A hooked bracelet clasp needs its moving gate, worked by a thumbnail; 50,000 a year.

Datum is the pivot, a 1.15 mm pin; x points to the tail, y away from the mouth. The gate works in a slot 2.65 mm wide. Shut, it closes the mouth flush with the body, whose edge is at y = −3.1, and rests on a hook face that runs from (−3.8, −3.05) forward and inward at 37°. Open, it must let a 1.1 mm ring wire past the hook's point. The slot's rear edge, at (2.3, 1.7), is the stop, wanted at about 37°. The body's back is at y = 2.8.

A coil spring shares the pivot: bore 3.0 mm (2.9 when open), outside 3.8, height 1.84. Both legs run 2.3 mm forward; one pushes the gate shut.

A careless thumb may press 20 N on the lever against the stop. Sweat and water get in.

Arm, hub and lever are one piece of 316 stainless, metal injection moulded, since the shape is small and full of steps. Only the 1.2 mm pivot hole is drilled, because it is a running fit on the pin; a countersink leads the pin in.

The gate is 2.5 mm thick, which leaves 0.15 mm of side play. The coil sits on a 2.7 mm arbor, in a room of 2.05 mm radius that opens to one face and toward the hook for the legs. A 0.6 mm web roofs the room and carries the lever. I estimate that it begins to bend for good at 40 N, twice the careless press; this is to be tested.

The arm follows the body's outline, and its tip is cut at 37° to lie on the hook's face. Opened 37°, it leaves a mouth of about 1.6 mm. The lever reaches y = 4.1, 1.3 mm beyond the body's back, enough for a thumbnail.

The part in FreeCAD (millimetres):

```python
"""Gate."""

import FreeCAD as App
import Part
from FreeCAD import Vector
from math import cos, radians, sin, tan

NOSE_X, NOSE_R, NOSE_ANGLE = -8.2, 2.2, 120
TAIL_X = 3.3
TAIL_W = 2
POINT = Vector(-3.8, -3.05, 0)
RAMP_ANGLE = 37
GATE_EDGE_R, GATE_CORNER_R, TIP_X, TIP_T, THROAT_X, HEEL_X = 0.3, 0.35, -4.7, 1, -2.6, 1.5
GATE_T, WEB_T, ROOM_R, ARBOR_D = 2.5, 0.6, 2.05, 2.7  # the web carries the lever; the arbor carries the coil, and is the bearing
LEVER_X, LEVER_L, LEVER_W, LEVER_RAKE = -0.8, 4.1, 1, 24  # the lever stands out behind the body
PIN_HOLE = 1.2
SINK = 0.2
COIL_R = 1.7
LEG_L = 2.3

ORIGIN = Vector(0, 0, 0)
Y_AXIS = Vector(0, 1, 0)
Z_AXIS = Vector(0, 0, 1)


def polar(r, angle):
    return Vector(r * cos(radians(angle)), r * sin(radians(angle)), 0)


def line(start, end):
    return Part.LineSegment(start, end).toShape()


def tangent_arc(start, tangent, end):
    """An arc that leaves start along the unit vector tangent."""
    chord = end - start
    heading = tangent * chord.Length + chord
    middle = start + heading * (chord.Length ** 2 / 2 / heading.dot(chord))
    return Part.Arc(start, middle, end).toShape()


def mirrored_face(edges, normal):
    """The face between a half outline and its mirror image."""
    mirrored = [edge.mirror(ORIGIN, normal) for edge in reversed(edges)]
    return Part.Face(Part.Wire(edges + mirrored))


def slab(face):
    return face.translated(Vector(0, 0, -GATE_T)).extrude(Vector(0, 0, 2 * GATE_T))


def teardrop():
    center = Vector(NOSE_X + NOSE_R, 0, 0)
    nose_end = center + polar(NOSE_R, 180 - NOSE_ANGLE / 2)
    tail = Vector(TAIL_X, TAIL_W / 2, 0)
    return mirrored_face(
        [
            Part.Arc(Vector(NOSE_X, 0, 0), center + polar(NOSE_R, 180 - NOSE_ANGLE / 4), nose_end).toShape(),
            tangent_arc(nose_end, polar(1, 90 - NOSE_ANGLE / 2), tail),
            line(tail, Vector(TAIL_X, 0, 0)),
        ],
        Y_AXIS,
    )


def rims(part):
    """The edges along the top and bottom of a piece's upright walls."""
    edges = []
    for face in part.Faces:
        u0, u1, v0, v1 = face.ParameterRange
        if abs(face.normalAt((u0 + u1) / 2, (v0 + v1) / 2).z) < 0.01:
            edges += [edge for edge in face.Edges if abs(edge.tangentAt(edge.FirstParameter).z) < 0.9]
    return edges


def spring_room():
    """Room for the coil round its arbor, open toward the hook for both legs."""
    depth = GATE_T - WEB_T
    bottom = -GATE_T / 2
    a, b = Vector(0, -ROOM_R, bottom), Vector(0, ROOM_R, bottom)
    c, d = Vector(-LEG_L, ROOM_R, bottom), Vector(-LEG_L, -ROOM_R, bottom)
    slot = Part.Wire([
        Part.Arc(a, Vector(ROOM_R, 0, bottom), b).toShape(),
        line(b, c),
        Part.Arc(c, Vector(-LEG_L - ROOM_R, 0, bottom), d).toShape(),
        line(d, a),
    ])
    room = Part.Face(slot).extrude(Vector(0, 0, depth))
    # leaves no feather edge at heel and lever
    room = room.fuse(Part.makeBox(2 * ROOM_R, 2 * COIL_R, depth, Vector(0, -COIL_R, bottom))).removeSplitter()
    return room.cut(Part.makeCylinder(ARBOR_D / 2, depth, Vector(0, 0, bottom)))


def gate_blank():
    """The gate as moulded. Shut, its arm carries on the body's outline, and its tip lies on the hook's ramp."""
    shoulder = (HEEL_X, LEVER_L - (HEEL_X - LEVER_X - LEVER_W) / tan(radians(LEVER_RAKE)))
    corners = [(HEEL_X, -4), shoulder, (LEVER_X + LEVER_W, LEVER_L), (LEVER_X, LEVER_L), (LEVER_X, COIL_R), (THROAT_X, -ROOM_R), (TIP_X, -ROOM_R)]
    points = [Vector(x, y, 0) for x, y in [*corners, (TIP_X, -4), corners[0]]]
    outline = slab(Part.Face(Part.makePolygon(points)))
    # the lever stands outside the teardrop
    lever = Part.makeBox(2 * HEEL_X, LEVER_L, 2 * GATE_T, Vector(-HEEL_X, 0, -GATE_T))
    gate = slab(teardrop()).fuse(lever).common(outline).removeSplitter()
    uprights = [edge for edge in gate.Edges if edge.BoundBox.ZLength > GATE_T]
    uprights.sort(key=lambda edge: (edge.CenterOfMass - POINT).Length)
    gate = gate.makeFillet(GATE_CORNER_R, uprights[1:])
    # arm and lever thin down from the hub
    top = Vector(0, 0, GATE_T / 2)
    rim = Vector(ROOM_R, 0, GATE_T / 2)
    tip = Vector(1 - TIP_X, 0, TIP_T / 2)
    hub = mirrored_face(
        [
            line(ORIGIN, top),
            line(top, rim),
            tangent_arc(rim, Vector(1, 0, 0), tip),
            line(tip, Vector(1 - TIP_X, 0, 0)),
        ],
        Z_AXIS,
    ).revolve(ORIGIN, Z_AXIS, 360)
    gate = gate.common(hub)
    gate = gate.makeFillet(GATE_EDGE_R, rims(gate))
    hook = Part.makeBox(10, 20, 20, Vector(-10, -10, -10))
    hook.Placement = App.Placement(POINT, App.Rotation(Z_AXIS, 90 - RAMP_ANGLE))
    return gate.cut(hook).cut(spring_room())


pin_hole = Part.makeCylinder(PIN_HOLE / 2, GATE_T, Vector(0, 0, -GATE_T / 2))
# the countersink leads the pin in
countersink = Part.makeCone(PIN_HOLE / 2, PIN_HOLE / 2 + SINK, SINK, Vector(0, 0, GATE_T / 2 - SINK))

result = gate_blank().cut(pin_hole).cut(countersink)
Part.show(result)
```
